Once an encoder's 0.1 mm stainless code disc has been trued on its hub, something must clamp it there for good, without turning or lifting at 4,000 rpm. The hub's seat is 26 across; its neck is 10.03 js7, passes through the disc's 10.1 bore and stands 1.2 above the disc, the last 0.2 chamfered. A detector begins 14.3 from the axis and a circuit board hangs 1.9 above the disc. Rotor inertia is tight, and 50,000 a year are needed.

A flat ring does the whole job. It is pierced and blanked from 1 mm stainless 304 in one stroke of a compound die, which suits the volume and keeps the ring flat. The disc is stainless too, so both expand alike.

Blanking alone doesn't hold a press fit, so the bore is reamed to 10 H7. On the neck that gives 0.006 to 0.039 of interference, enough to stay put without a screw or thread.

The outside is 25.5. That backs the foil almost to the hub's edge and leaves 1.55 to the detector. At 1 mm thick the ring fills the neck's straight part, stays 0.9 below the board, and weighs about 3.5 g.

The model, in build123d:

```python
"""Disc retainer."""

from build123d import *

RETAINER_D, RETAINER_BORE, RETAINER_T = 25.5, 10, 1  # 10 H7, pressed on the neck to clamp the disc
outside = RETAINER_D
bore = RETAINER_BORE
length = RETAINER_T

with BuildPart() as ring:
    with BuildSketch():
        Circle(outside / 2)
        Circle(bore / 2, mode=Mode.SUBTRACT)
    extrude(amount=length)

result = ring.part
```
